Grippers hang under a manipulator's wrist and turn by hand without an end stop. This part joins them to the wrist's bearings. Heights are measured up from the tool face.

- Gripper side: ISO 9409-1-50-4-M6, with a 31.5 mm centring recess, four M6 on a 50 mm circle and one 6 mm pin hole.
- Bearings: two of 30 × 55 × 13 mm, at heights 18 to 31 and 64 to 77 mm, with a loose spacer between their inner rings.
- Retention: a KM6 locknut (M30 × 1.5, 7 mm high) over an MB6 tab washer 1.25 mm thick, whose inner tab needs a keyway.
- The bearing housing ends at height 18 mm and is 64 mm across.
- Load: 981 N hanging, with 196 N m of tilt.
- Oil mist. 60 a year.

The brief describes a flanged shaft. Turning it from one bar of C45 avoids a joint in the path that carries people's loads.

The shaft is 29.99 mm, so it slides into both bearings. Its most loaded section is at the foot of the lower bearing, where 196 N m gives about 75 MPa. A 38 mm neck forms the shoulder that the lower inner ring sits on, and keeps the flange 6 mm below the housing.

The flange is 70 mm across and 12 mm thick, which gives the M6 threads twice their diameter and holds the 6 mm deep recess. The shaft ends at 88 mm, nearly 3 mm above the locknut, so the end chamfer stays outside the nut.

A 3 mm relief ends the thread at the upper bearing. The keyway is 6 mm wide and 3 mm deep for the washer's tab, which keeps the nut from working loose. An MB6's tab itself reaches 2.5 mm in from the 30 mm bore, so in a keyway of 2.5 mm it would have no play and the washer might bind on the shaft. The 3 mm leave 0.5 mm under the tab. Zinc protects the part, with the fits masked.

The model, in CadQuery:

```python
"""Tool spigot. Hangs on a locknut M30 x 1.5, whose tab washer lies in the keyway."""

import cadquery as cq

EDGE, LEAD = 0.5, 1  # edge break, lead-in chamfer
G6 = 0.01  # off a shaft that slides into its ball bearings
SWIVEL_DOWN = 44
SWIVEL_BEARING = (30, 55, 13)
SWIVEL_UP = 15
SWIVEL_PITCH = 1.5
KEYWAY_W, KEYWAY_DEPTH, SWIVEL_RELIEF = 6, 3, 3  # the washer's tab reaches 2.5 into the keyway
TOOL_D, TOOL_T, TOOL_DROP, NECK_D = 70, 12, 62, 38
TOOL_PCD, TOOL_SCREW, TOOL_PILOT, TOOL_PILOT_H, TOOL_PIN = 50, 6, 31.5, 6, 6  # ISO 9409-1-50-4-M6
NECK_TOP, SWIVEL_TOP = TOOL_DROP - SWIVEL_DOWN, TOOL_DROP + SWIVEL_UP
TOOL_L, SWIVEL_RELIEF_Z = SWIVEL_TOP + 11, SWIVEL_TOP - SWIVEL_RELIEF / 2
END_CHAMFER = 1.2

d = SWIVEL_BEARING[0]
shaft_r = (d - G6) / 2

body = (
    cq.Workplane("XZ")
    .polyline([
        (0, TOOL_PILOT_H),
        (TOOL_PILOT / 2, TOOL_PILOT_H),
        (TOOL_PILOT / 2, EDGE),
        (TOOL_PILOT / 2 + EDGE, 0),
        (TOOL_D / 2 - LEAD, 0),
        (TOOL_D / 2, LEAD),
        (TOOL_D / 2, TOOL_T - LEAD),
        (TOOL_D / 2 - LEAD, TOOL_T),
        (NECK_D / 2 + LEAD, TOOL_T),
        (NECK_D / 2, TOOL_T + LEAD),
        (NECK_D / 2, NECK_TOP),
        (shaft_r, NECK_TOP),
        (shaft_r, TOOL_L - END_CHAMFER),
        (shaft_r - END_CHAMFER, TOOL_L),
        (0, TOOL_L),
    ])
    .close()
    .revolve(360, (0, 0, 0), (0, 1, 0))
)

relief = (
    cq.Workplane("XZ")
    .moveTo(d / 2, SWIVEL_RELIEF_Z + SWIVEL_RELIEF / 2)
    .rect(1.5 * SWIVEL_PITCH, SWIVEL_RELIEF)
    .revolve(360, (0, 0, 0), (0, 1, 0))
)

keyway = (
    cq.Workplane("YZ", origin=(d / 2 - KEYWAY_DEPTH, 0, TOOL_L))
    .slot2D(2 * (TOOL_L - SWIVEL_RELIEF_Z) + KEYWAY_W, KEYWAY_W, 90)
    .extrude(KEYWAY_DEPTH)
)

screws = (
    cq.Workplane("XY")
    .polarArray(TOOL_PCD / 2, 45, 360, 4)
    .circle(TOOL_SCREW / 2)
    .extrude(TOOL_T)
)
pin = cq.Workplane("XY").moveTo(TOOL_PCD / 2, 0).circle(TOOL_PIN / 2).extrude(TOOL_T)

result = body.cut(relief).cut(keyway).cut(screws).cut(pin)
```
